- Removable outer skin of a box on a robot's forearm, in which the tool's cable and air hose unplug.
- Back of the box: a flat plate, 456 mm long and 200 high. Datum: its outer face and its rear end.
- Two end blocks, 12 mm thick, stand on it with their middles 6 and 450 mm from the rear end. Each has an M5 thread in its top and bottom edge, 45 mm out from the back; their outline is cut to suit this skin.
- Plugs and bends inside need 90 mm of depth.
- A corrugated hose, 42 mm across, leaves downward, 99 mm from the rear end and 41 mm out. It stays in place while the skin comes off.
- Knocks from the swinging hose, oil mist, dust.
- 400 a year.

The skin has to come off over a hose that stays where it is. So the hose's way out is a slot, not a hole: 50 mm wide, open at the edge next to the back and 66 mm deep. It stops before the first fold and leaves 4 mm beside the hose and in front of it, but 20 mm between the hose and the back, where some oil mist and dust can get in from below.

I fold one sheet into a trough, 456 mm long, 200 high and 116 deep, which gives the plugs 114 mm inside. Four folds of 45° replace two square corners with 34 mm bevels, so the swinging hose finds no sharp corner to catch on. The folds also stiffen the long front, and 1.5 mm of DC01 is then enough for a cover with no load.

Four 5.5 mm holes, two above and two below, meet the threads in the end blocks; with those screws out, the shell pulls straight off. It is laser-cut flat with its slot and holes, folded, deburred by hand and powder-coated.

CAD program (FreeCAD, mm):

```python
"""Hose box shell."""

import math
import FreeCAD as App
import Part
from FreeCAD import Vector

X, Y, Z = Vector(1, 0, 0), Vector(0, 1, 0), Vector(0, 0, 1)
CLEAR = {3: 3.4, 4: 4.5, 5: 5.5, 6: 6.6, 8: 9, 10: 11, 12: 13.5, 16: 17.5, 20: 22}

CASE_SIDE = 206
CASE_BELLY = 224
HOSE_BOX_REAR, HOSE_BOX_LENGTH, HOSE_BOX_HALF, HOSE_BOX_DEPTH, HOSE_BOX_CHAMFER = -80, 456, 100, 116, 34
HOSE_BOX_GAUGE, HOSE_BOX_BEND, HOSE_BOX_BACK, HOSE_BOX_END = 1.5, 3, 5, 12
HOSE_X = -179
HOSE_HEIGHT = 56  # of the clamp, DIN 3015 light series


def outline(corners):
    """A face through corners (u, v), or (u, v, radius) where they are rounded."""
    points, runs = [Vector(c[0], c[1], 0) for c in corners], []
    for k, (corner, p) in enumerate(zip(corners, points)):
        if len(corner) < 3 or not corner[2]:
            runs.append([p])
            continue
        back, ahead = (points[k - 1] - p).normalize(), (points[(k + 1) % len(points)] - p).normalize()
        half = math.acos(back.dot(ahead)) / 2
        leg, rise = corner[2] / math.tan(half), corner[2] / math.sin(half) - corner[2]
        runs.append([p + back * leg, p + (back + ahead).normalize() * rise, p + ahead * leg])
    edges = []
    for run, following in zip(runs, runs[1:] + runs[:1]):
        if len(run) == 3:
            edges.append(Part.Arc(*run).toShape())
        if (following[0] - run[-1]).Length > 1e-6:
            edges.append(Part.LineSegment(run[-1], following[0]).toShape())
    return Part.Face(Part.Wire(edges))


HOSE_BOX_ENDS = (-HOSE_BOX_END / 2, -HOSE_BOX_LENGTH + HOSE_BOX_END / 2)  # the middle of each end block
HOSE_BOX_SCREW_Y = -45
HOSE_OUTLET, HOSE_OUTLET_D = (HOSE_X - HOSE_BOX_REAR, CASE_SIDE + HOSE_BOX_BACK - CASE_BELLY - HOSE_HEIGHT / 2), 50


def hose_box_section(inset):
    """The box across x, as (y, z), so far inside its skin."""
    h, d, r = HOSE_BOX_HALF - inset, HOSE_BOX_DEPTH - inset, HOSE_BOX_BEND + HOSE_BOX_GAUGE - inset
    c = HOSE_BOX_CHAMFER - inset * (2 - math.sqrt(2))
    return [(0, h), (c - d, h, r), (-d, h - c, r), (-d, c - h, r), (c - d, -h, r), (0, -h)]


section = outline(hose_box_section(0) + hose_box_section(HOSE_BOX_GAUGE)[::-1])
section.Placement = App.Placement(X * -HOSE_BOX_LENGTH, App.Rotation(Vector(1, 1, 1), 120))  # u along y, v along z
shell = section.extrude(X * HOSE_BOX_LENGTH)

cutters = []
for side in (-1, 1):
    for x in HOSE_BOX_ENDS:
        mouth = Vector(x, HOSE_BOX_SCREW_Y, side * (HOSE_BOX_HALF + 1))
        cutters.append(Part.makeCylinder(CLEAR[5] / 2, HOSE_BOX_GAUGE + 2, mouth, Z * -side))

(x, y), r = HOSE_OUTLET, HOSE_OUTLET_D / 2  # an open slot, so that the shell goes on and off over the hose
slot = outline([(x - r, y - r, r - 1), (x + r, y - r, r - 1), (x + r, 1), (x - r, 1)])
slot.translate(Z * (-HOSE_BOX_HALF - 1))
cutters.append(slot.extrude(Z * (HOSE_BOX_GAUGE + 2)))

result = shell.cut(cutters)
Part.show(result)
```
